The gripper opens when this roller runs up a fixed cam of a bottle rinser.

It turns on a polished steel axle of 5.94 mm diameter, held between two bosses of 12 mm diameter whose faces are 20 mm apart. The lever's sleeve, 12 mm in diameter, stands parallel with its axis 23.5 mm from the axle's. The cam is a steel edge 12 mm thick, level with the middle of the gap.

The cam presses with up to 150 N. Water and disinfectant at up to 85 °C run over everything, and no grease is allowed. Please allow about 0.4 mm of end play. 300 a year.

With no grease and constant spray, a ball bearing would need seals. A plain plastic roller on the polished axle doesn't, so I turn it in one piece from PPS-GF40.

The rim is 28 mm in diameter. A large rim turns more slowly on the cam, and this one still clears the lever's sleeve by 17.5 − 14 = 3.5 mm. It is 12 mm wide, as the cam is, with its edges rounded by 0.8 mm.

The bore is longer than the rim. An 11 mm hub runs out on both sides to 19.6 mm, which leaves 0.4 mm between the bosses and keeps the rim level with the cam. The length also spreads the load: 150/(6 × 19.6) = 1.3 MPa on the axle. The 6 mm bore gives 0.06 mm of running play.

CAD program (build123d, mm):

```python
"""Roller."""

from build123d import *

LEVER_PLAY = 0.4
LUG_T = 3
BOSS_UNDER = 23
AXLE_D = 6
ROLLER_D, ROLLER_T, ROLLER_HUB_D, ROLLER_EDGE, ROLLER_FILLET = 28, 12, 11, 0.8, 0.8
ROLLER_L = BOSS_UNDER - LUG_T - LEVER_PLAY


def rounded(corners):
    """A polygon of corners (x, y, radius)."""
    with BuildSketch() as sketch:
        Polygon(*[c[:2] for c in corners], align=None)
        for x, y, radius in corners:
            if radius:
                fillet(sketch.vertices().sort_by_distance((x, y, 0))[0], radius)
    face = sketch.face()
    return face if face.normal_at().Z > 0 else -face


def section(profile):
    """Half the section of a turned piece, from corners (diameter, z) or (diameter, z, radius)."""
    return Plane.XZ * rounded([(d / 2, z, r[0] if r else 0) for d, z, *r in profile])


ROLLER_HUB = (ROLLER_L - ROLLER_T) / 2
ROLLER_PROFILE = [(AXLE_D, 0), (ROLLER_HUB_D, 0), (ROLLER_HUB_D, ROLLER_HUB, ROLLER_FILLET), (ROLLER_D, ROLLER_HUB, ROLLER_EDGE), (ROLLER_D, ROLLER_HUB + ROLLER_T, ROLLER_EDGE),
                  (ROLLER_HUB_D, ROLLER_HUB + ROLLER_T, ROLLER_FILLET), (ROLLER_HUB_D, ROLLER_L), (AXLE_D, ROLLER_L)]

with BuildPart() as roller:
    revolve(section(ROLLER_PROFILE), Axis.Z)

result = roller.part
```
